Beside the beam of a linear module, this part closes the carriage's arm from below and houses the lifted sealing band. Across is from the beam's centre line (front negative), height from mid-height, length from the carriage's middle.
- Beam face: -22.
- Above: a yoke flange, 103 long, heights 5.2 to 9.2, out to -37.5, to be clamped against a side piece 104 long at 9.2.
- Four countersunk M4 screws from below at ±33 and ±43, and a 6 mm pin at 0, all at -33.5.
- Band: 8 wide, rising to -27.5. At each end a shoe, 8 wide, lies in front of it, out to -27.9.
- End caps: soft 3.1 mm pegs, 3 long, at -31 and -36.5.
- The user's bracket fixes in front with two M5 screws 50 apart.
- Nothing may reach the mounting face at -22 high.
- Yearly need: 2,000.

The band's tunnel and the flange's seat run the whole length, so the profile is extruded in 6063 and sawn to 104 mm. It measures 17.5 x 17.8 mm and clears the beam by 0.5.

The tunnel's floor lies at -28, half a millimetre in front of the band's highest point and just in front of the shoes. The tunnel is 10.4 high for the 8 mm band.

The seat takes the flange from below. In front of it a rim rises to 8.8, which leaves a seam of 0.4 mm under the side piece. The screws therefore squeeze the flange and not the rim.

The pin's hole is 6.6 mm: the pin should locate flange and side piece, not this part as well. The M5 threads are 8 deep. Peg holes are 3 mm across and 4 deep, so the soft pegs grip and don't bottom.

The model, in CadQuery:

```python
"""Holder."""

import cadquery as cq

M4_CLEAR = 4.5
M4_SINK = 9.2
LEAD_IN, TAP_CHAMFER = 0.3, 0.2
FLANGE_OUT = -37.5
FLANGE_Z0 = 5.2
FLANGE_Z1 = 9.2
TABLE_L = 104
SIDE_OUT = -40
TIE_Y = -33.5
HOLDER_H, HOLDER_IN, HOLDER_ROOM, HOLDER_LINE, HOLDER_R = 18, -22.5, -28, 3.8, 0.8
HOLDER_SCREWS = (-43, -33, 33, 43)
HOLDER_SEAM = 0.4
FACE_HOLES, FACE_THREAD = 50, 8
PEG_L = 3
PEG_HOLE = 3
PEG_YS = (-31, -36.5)
PIN_CLEAR = 6.6


def front_face(y):
    """The face at y that looks to the front, with x along the travel and y up."""
    return cq.Workplane("XZ", origin=(0, y, 0))


section = [
    (SIDE_OUT, -HOLDER_H / 2),
    (HOLDER_IN, -HOLDER_H / 2),
    (HOLDER_IN, -FLANGE_Z0),
    (HOLDER_ROOM, -FLANGE_Z0),
    (HOLDER_ROOM, FLANGE_Z0),
    (FLANGE_OUT - 0.3, FLANGE_Z0),
    (FLANGE_OUT - 0.3, FLANGE_Z1 - HOLDER_SEAM),
    (SIDE_OUT, FLANGE_Z1 - HOLDER_SEAM),
]
lines = (
    cq.Workplane("YZ")
    .pushPoints([(SIDE_OUT, -HOLDER_LINE), (SIDE_OUT, HOLDER_LINE)])
    .polygon(4, 0.5 * 2**0.5)
    .extrude(TABLE_L / 2, both=True)
)
underside = cq.Workplane(cq.Plane(origin=(0, 0, -HOLDER_H / 2), xDir=(1, 0, 0), normal=(0, 0, -1)))

holder = (
    cq.Workplane("YZ")
    .polyline(section)
    .close()
    .extrude(TABLE_L / 2, both=True)
    .edges("|X and (<Y or <Z)")
    .fillet(HOLDER_R)
    .cut(lines)
)
holder = (
    holder.copyWorkplane(underside)
    .pushPoints([(x, -TIE_Y) for x in HOLDER_SCREWS])
    .cskHole(M4_CLEAR, M4_SINK, 90, depth=HOLDER_H)
)
holder = (
    holder.copyWorkplane(cq.Workplane("XY", origin=(0, 0, HOLDER_H / 2)))
    .pushPoints([(0, TIE_Y)])
    .hole(PIN_CLEAR)
)
holder = (
    holder.copyWorkplane(front_face(SIDE_OUT))
    .rarray(FACE_HOLES, 1, 2, 1)
    .cskHole(5, 5 + 2 * TAP_CHAMFER, 90, depth=FACE_THREAD)
)
for s in (-1, 1):
    end = cq.Workplane(cq.Plane(origin=(s * TABLE_L / 2, 0, 0), xDir=(0, 1, 0), normal=(s, 0, 0)))
    holder = (
        holder.copyWorkplane(end)
        .pushPoints([(y, 0) for y in PEG_YS])
        .cskHole(PEG_HOLE, PEG_HOLE + 2 * LEAD_IN, 90, depth=PEG_L + 1)
    )

result = holder
```
